Users pour water into a desk planter from behind, at up to 30 mL/s, and this part must lead it into the tank and keep spills outside the body. Heights are from the table and y runs back from the pot's axis: the lower shell ends at z 41.5, on an outline 50 mm to each side and 58 back, with a lip inside it up to 43.5; behind y −13 the upper shell's 2.5 mm wall stops at z 46, and its back is a hollow of radius 44 whose deepest point is at y 36.2. The tank's neck stands at y 42.3, with a 14.4 mm bore from z 33.5 down to a 12 × 1.5 mm O-ring lying at 29.5 and a 12.3 mm hole below that; 50,000 a year.

A band, a funnel and a seal in one watertight piece call for a moulding. ABS bonds well to a shell of the same plastic, and this shape needs only two plain mould halves.

The band fills the gap between the shells and laps over the lower one's lip, so a spill runs down outside. Behind the upper shell's edge a 1.1 mm dam rises to z 48. That gives 2 mm of overlap for an unbroken bead of adhesive.

The funnel is 37 × 17 mm at its mouth, a target that is easy to hit. It narrows to about 9.8 mm, which passes 0.8 × 74 mm² × 0.59 m/s = 35 mL/s with 18 mm of head. A tray 0.8 mm deep leads splashes back to it.

The spout is 12 mm outside and leaves 1.2 mm for the 1.5 mm cord, a squeeze of a fifth. Its tapered nose enters the ring without cutting it.

The model, in CadQuery:

```python
"""Fill collar."""

import math
import cadquery as cq

SEAM_Z = 41.5
RIM_Z = 93.5
HALF_WIDTH = 50
FRONT = 56
TAIL = 58
HEAD = (
    (SEAM_Z, HALF_WIDTH, FRONT, 47.5, 3.2, 3.7),  # the upper shell, or head: height, half width, front, back, fullness in front and behind
    (56, 49.7, 55.5, 47.2, 3.2, 3.7),
    (75, 47.5, 48, 47, 3.2, 3.7),
    (88, 43, 40.5, 41, 2.9, 3),
    (RIM_Z, 31.5, 31.5, 31.5, 2, 2),
)
BAND = tuple((z, half, front, front + TAIL - FRONT, full, full) for z, half, front, _, full, _ in HEAD)
WALL = 2.5
SEAM_GAP = 0.3
LIP_TOP = SEAM_Z + 2
LIP_INSET = 1.35
REBATE_TOP = LIP_TOP + 0.4  # room over the lip, so that it never bottoms
PLAY = 0.15  # between moulded pieces
DRAFT = 0.6  # on the outside of the spout
ROOM = 160  # a size that is larger than the whole planter
BAND_Y = -13
BAND_TOP = 46
BAND_SLANT = 3
SCOOP_Y = 36.2
SCOOP_R = 44
SCOOP_DRAFT = 1
DAM_TOP = 48
DAM_T = 1.1
GUTTER = (74, 0.8, 1.5)  # length, depth and rim of the tray round the inlet
FUNNEL = (39, 17.4, 45.8)  # length, width and centre of the inlet at BAND_TOP; at the tray's floor it is 37 x 17
FUNNEL_BACK = (39.4, 20, 45.1)  # the same under the deck
FUNNEL_Z = 34.3
SPOUT_Y = 42.3
SPOUT_D = 12  # takes an O-ring 12 x 1.5
SPOUT_BORE = 9.8  # passes 35 mL/s
SPOUT_Z = 27.5
SPOUT_NOSE = (1.2, 14)  # length and angle of the lead-in for the O-ring
ORING_CORD = 1.5
NECK_BORE = SPOUT_D + 1.6 * ORING_CORD
NECK_D = 17
GROOVE_Z = (29.5, 31.6)


def tan(degrees):
    return math.tan(math.radians(degrees))


def on_profile(rows, t):
    """The row at t, from 0 at the seam to 1 at the far end, on the Bezier curve that the rows control."""
    last = len(rows) - 1
    weights = [math.comb(last, k) * (1 - t) ** (last - k) * t**k for k in range(last + 1)]
    return [sum(w * size for w, size in zip(weights, column)) for column in zip(*rows)]


def under_skin(rows, column, t, inset):
    """Height and reach of the point that lies inset under the flank (1), front (2) or back (3) at t."""
    here, ahead = on_profile(rows, t), on_profile(rows, t + 1e-5)
    rise, run = ahead[0] - here[0], ahead[column] - here[column]
    step = inset / math.hypot(rise, run)
    return here[0] + step * run * math.copysign(1, rise), here[column] - step * abs(rise)


def t_at(rows, column, z, inset):
    low, high = -0.2, 1.15
    for _ in range(40):
        t = (low + high) / 2
        short = (under_skin(rows, column, t, inset)[0] - z) * (rows[-1][0] - rows[0][0]) < 0
        low, high = (t, high) if short else (low, t)
    return t


def sizes_at(rows, z, inset=0):
    """Half width, front, back and both fullnesses of the level section at z."""
    ts = [t_at(rows, column, z, inset) for column in (1, 2, 3)]
    reaches = [under_skin(rows, column, t, inset)[1] for column, t in zip((1, 2, 3), ts)]
    return (*reaches, *on_profile(rows, ts[0])[4:])


def squircle(z, half, front, back, full, full_back):
    """A closed curve at height z, between an ellipse (fullness 2) and a rectangle."""
    count, points = 48, []
    for k in range(count):
        angle = math.pi / 2 + 2 * math.pi * k / count
        c, s = math.cos(angle), math.sin(angle)
        power = full_back if s > 0 else full
        reach = (abs(c) ** power + abs(s) ** power) ** (-1 / power)
        points.append((half * reach * c, (back if s > 0 else front) * reach * s))
    return cq.Workplane(origin=(0, 0, z)).spline(
        points, periodic=True, parameters=list(range(count + 1)), makeWire=True
    )


def section(rows, z, inset=0):
    return squircle(z, *sizes_at(rows, z, inset))


def loft(sections, ruled=False):
    return cq.Workplane(obj=cq.Solid.makeLoft([s.val() for s in sections], ruled))


def skin(rows, start, end, inset=0, count=15):
    """The solid inside the skin, or inset under it, between two heights."""
    first, last = (t_at(rows, 1, z, inset) for z in (start, end))
    levels = [under_skin(rows, 1, first + (last - first) * k / (count - 1), inset)[0] for k in range(count)]
    return loft([section(rows, z, inset) for z in sorted(levels)])


def taper(d, h, angle=DRAFT):
    """A round pin, d across at z = 0, that grows by its draft up to h (down, if h is negative)."""
    far = d / 2 + abs(h) * tan(angle)
    direction = cq.Vector(0, 0, math.copysign(1, h))
    return cq.Workplane(obj=cq.Solid.makeCone(d / 2, far, abs(h), cq.Vector(0, 0, 0), direction))


def spigot(tip, shoulder):
    """What passes down through an O-ring, with its lead-in, between two heights."""
    nose, angle = SPOUT_NOSE
    return (
        taper(SPOUT_D - 0.04, shoulder - tip - nose)
        .union(taper(SPOUT_D - 0.04, -nose, -angle))
        .translate((0, 0, tip + nose))
    )


def behind_band(y, top):
    """All that lies behind the collar's slanted ends and under the height top."""
    return (
        cq.Workplane("YZ")
        .polyline([
            (y - SEAM_Z * tan(BAND_SLANT), 0),
            (ROOM / 2, 0),
            (ROOM / 2, top),
            (y + (top - SEAM_Z) * tan(BAND_SLANT), top),
        ])
        .close()
        .extrude(ROOM / 2, both=True)
    )


def scoop(inset=0, draft=SCOOP_DRAFT):
    """The room that the scoop takes out of the head, or that and inset more."""
    low = SEAM_Z - 2
    radii = [SCOOP_R + inset + (z - BAND_TOP) * tan(draft) for z in (low, RIM_Z + 2)]
    cone = cq.Solid.makeCone(*radii, RIM_Z + 2 - low, cq.Vector(0, SCOOP_Y + SCOOP_R, low), cq.Vector(0, 0, 1))
    return cq.Workplane(obj=cone)


def rebate():
    """The room for the lower shell's lip, and all that lies under the seam."""
    return (
        cq.Workplane()
        .box(ROOM, ROOM, SEAM_Z + SEAM_GAP / 2, centered=(True, True, False))
        .union(loft([section(BAND, z, LIP_INSET - PLAY) for z in (SEAM_Z, REBATE_TOP)], ruled=True))
    )


def funnel(mouth, top, d, bottom):
    """From an oval (length, width, centre) at top down to the spout's circle."""
    length, width, centre = mouth
    return (
        cq.Workplane(origin=(0, SPOUT_Y, bottom))
        .circle(d / 2)
        .workplane(offset=top - bottom)
        .center(0, centre - SPOUT_Y)
        .ellipse(length / 2, width / 2)
        .loft(ruled=True)
    )


def collar_outside():
    """The fill collar as a solid, closed ring: band, dam, gutter and inlet."""
    length, depth, rim = GUTTER
    inner = WALL + PLAY + DAM_T
    dam = (
        section(HEAD, DAM_TOP, WALL + PLAY)
        .extrude(-(DAM_TOP - LIP_TOP - 1))
        .cut(scoop(WALL + PLAY))
    )
    opening = loft(
        [
            squircle(z, *sizes_at(HEAD, DAM_TOP, inner - more))
            for z, more in ((LIP_TOP - 0.5, 0), (DAM_TOP + 0.5, 0.1))
        ],
        ruled=True,
    ).cut(scoop(inner, -SCOOP_DRAFT))

    floor = BAND_TOP - depth
    head = (
        squircle(floor, *sizes_at(HEAD, BAND_TOP, -0.4))
        .extrude(2 * depth)
        .cut(cq.Workplane(origin=(0, SCOOP_Y + SCOOP_R, floor)).circle(SCOOP_R - 0.4).extrude(2 * depth))
    )
    gutter = (
        squircle(floor, *sizes_at(BAND, BAND_TOP, rim))
        .extrude(2 * depth)
        .intersect(cq.Workplane(origin=(0, 0, floor)).box(length, ROOM, 2 * depth, centered=(True, False, False)))
        .cut(head)
    )
    inlet_block = cq.Workplane(origin=(0, SPOUT_Y, SPOUT_Z)).box(
        FUNNEL[0] + 4, NECK_D + 9, SEAM_Z - SPOUT_Z, centered=(True, True, False)
    )
    bore = taper(SPOUT_BORE + 0.2, SPOUT_Z - FUNNEL_Z - 1.2, -1).translate((0, SPOUT_Y, FUNNEL_Z + 0.7))
    return (
        skin(BAND, SEAM_Z - 0.5, BAND_TOP, count=4)
        .union(dam)
        .union(inlet_block)
        .cut(opening)
        .cut(gutter)
        .cut(funnel(FUNNEL, BAND_TOP, SPOUT_BORE + 0.2, FUNNEL_Z + 0.7))
        .cut(bore)
    )


def collar_inside():
    """The room under the fill collar, round its funnel and spout."""
    shoulder = NECK_BORE - 2 * PLAY
    return (
        rebate()
        .cut(funnel(FUNNEL_BACK, REBATE_TOP + 0.1, shoulder + 0.1, FUNNEL_Z))
        .cut(taper(shoulder - 0.05, FUNNEL_Z - GROOVE_Z[1]).translate((0, SPOUT_Y, GROOVE_Z[1])))
        .cut(spigot(SPOUT_Z, GROOVE_Z[1]).translate((0, SPOUT_Y, 0)))
    )


result = (
    collar_outside()
    .cut(collar_inside())
    .intersect(behind_band(BAND_Y, DAM_TOP + 1))
)
```
